Two flywheels throw foam darts out of a toy turret. This part holds their motors, and the gap between the wheels depends on it. One is needed for each toy, 60,000 a year.

Datum: the bore's axis at the flywheels' station; x to the left, z up, y to the rear, in mm. The flywheels are 26 across and must leave 9.2 between them, centred on the bore. Their hubs end at x = 6.7. The motors lie on the left with shafts along x and front faces at x = 8.6. Each is 15.5 across, 12 over its flats (which face y) and 18.6 long, with a front boss 4.8 across and 1.2 long. Ribs of the turret's shell back their tails.

The shell has two posts, 4.8 across, ending at x = 8.6, at y = 4, z = ±33.5. The motors run at 16,000 rpm. Keep within z = ±40.

The gap sets how hard a dart is squeezed, so both motors sit in one moulding and no joint lies between them. Their axes are 26 + 9.2 = 35.2 mm apart. Holes of 4.9 mm in the face plate pilot the motors' 4.8 mm bosses, the truest surface near the shaft.

The plate is 1.6 mm thick, from x = 7 to 8.6. It clears the flywheel hubs by 0.3 mm and takes the whole 1.2 mm boss. Behind it a box 11 mm deep holds the front of both cans in pockets of 12.1 × 15.6 mm. It doesn't grip them: they have 0.1 mm of play at the plate and, with the draft, 0.33 mm across z at the pockets' mouth. Pushed apart by a dart, the motors can lean until the gap is nearly 9.6 mm. To hold 9.2 mm, the pockets need ribs without draft above and below each can, 0.2 mm high at the mouth, before the part is made. The flats keep the motors from turning. A third pocket between them saves plastic and keeps the walls near 1.25 mm.

Two ears reach the posts at z = ±33.5, with 2.9 mm holes for screws from the flywheels' side. ABS is stiff enough for these small motors. All pockets open one way, so a plain two-part mould makes it.

The model, in build123d:

```python
"""Flywheel cage. One box holds both motors, so that one moulding sets the nip.

The origin lies on the bore's axis, 42 mm behind the flywheels' station: y = -42 here is y = 0 in the brief.
"""

from math import radians, tan
from build123d import *

WALL = 1.25
FINE_DRAFT = 0.6
CLEAR = 2.9
M030_D = 15.5
M030_FLATS = 12
FLYWHEEL_Y = -42
FLYWHEEL_R = 13
NIP = 9.2
FLYWHEELS = [(FLYWHEEL_Y, way * (FLYWHEEL_R + NIP / 2)) for way in (1, -1)]
CAGE_X, CAGE_DEPTH, CAGE_SCREWS = (7, 8.6), 11, [(FLYWHEEL_Y + 4, way * 33.5) for way in (1, -1)]


def point(axis, station, u, v):
    """A point at a station along an axis; u and v are the two other coordinates, in the order x, y, z."""
    return Vector({"x": (station, u, v), "y": (u, station, v), "z": (u, v, station)}[axis])


def oblong(u0, u1, v0, v1, about=(0, 0)):
    return [(about[0] + u, about[1] + v) for u, v in ((u0, v0), (u1, v0), (u1, v1), (u0, v1))]


def centred(width, height, about=(0, 0)):
    return oblong(-width / 2, width / 2, -height / 2, height / 2, about)


def grown(outline, by):
    """A polygon with every side moved outward."""
    turn = 1 if sum(a[0] * b[1] - a[1] * b[0] for a, b in zip(outline, outline[1:] + outline[:1])) > 0 else -1
    corners = []
    for a, b, c in zip(outline[-1:] + outline[:-1], outline, outline[1:] + outline[:1]):
        m, n = Vector(b[1] - a[1], a[0] - b[0]).normalized(), Vector(c[1] - b[1], b[0] - c[0]).normalized()
        out = (m + n) * (turn * by / (1 + m.dot(n)))
        corners.append((b[0] + out.X, b[1] + out.Y))
    return corners


def gain(length, draft=FINE_DRAFT):
    return abs(length) * tan(radians(draft))


def lofted(axis, *sections):
    """Flat faces through (station, outline) sections whose sides are parallel."""
    rings = [[point(axis, station, *p) for p in outline] for station, outline in sections]
    sides = [(near[k - 1], near[k], far[k], far[k - 1]) for near, far in zip(rings, rings[1:]) for k in range(len(near))]
    return Solid(Shell([Face(Wire.make_polygon(corners)) for corners in (rings[0], rings[-1], *sides)])).fix()


def tapered(axis, outline, small, big, draft=FINE_DRAFT):
    """A drafted extrusion: the outline lies at station small and grows toward station big."""
    return lofted(axis, (small, outline), (big, grown(outline, gain(big - small, draft))))


def peg(axis, centre, d, small, big, draft=FINE_DRAFT):
    """A boss or cored hole: d across at station small, growing toward station big."""
    plane, length = Plane(point(axis, small, *centre), z_dir=point(axis, big - small, 0, 0)), abs(big - small)
    return Solid.make_cone(d / 2, d / 2 + gain(length, draft), length, plane) if draft else Solid.make_cylinder(d / 2, length, plane)


def rod(axis, centre, d, start, end):
    return peg(axis, centre, d, start, end, 0)


(face, seat), reach = CAGE_X, FLYWHEELS[0][1]
pocket, top = (M030_FLATS + 0.1, M030_D + 0.1), seat + CAGE_DEPTH
with BuildPart() as cage:
    with BuildSketch(Plane.YZ.offset(face)), Locations((CAGE_SCREWS[0][0], 0)):
        RectangleRounded(6.4, 2 * CAGE_SCREWS[0][1] + 7, 3)
    extrude(amount=seat - face)
    add(tapered("x", centred(pocket[0] + 2 * WALL, 2 * reach + pocket[1] + 2 * WALL, (FLYWHEEL_Y, 0)), top, face))
    add([tapered("x", centred(*pocket, at), seat, top) for at in FLYWHEELS], mode=Mode.SUBTRACT)
    add(tapered("x", centred(pocket[0], 2 * reach - pocket[1] - 2 * WALL, (FLYWHEEL_Y, 0)), seat, top), mode=Mode.SUBTRACT)
    add([rod("x", at, d, face, seat) for places, d in ((FLYWHEELS, 4.9), (CAGE_SCREWS, CLEAR)) for at in places], mode=Mode.SUBTRACT)

result = cage.part
```
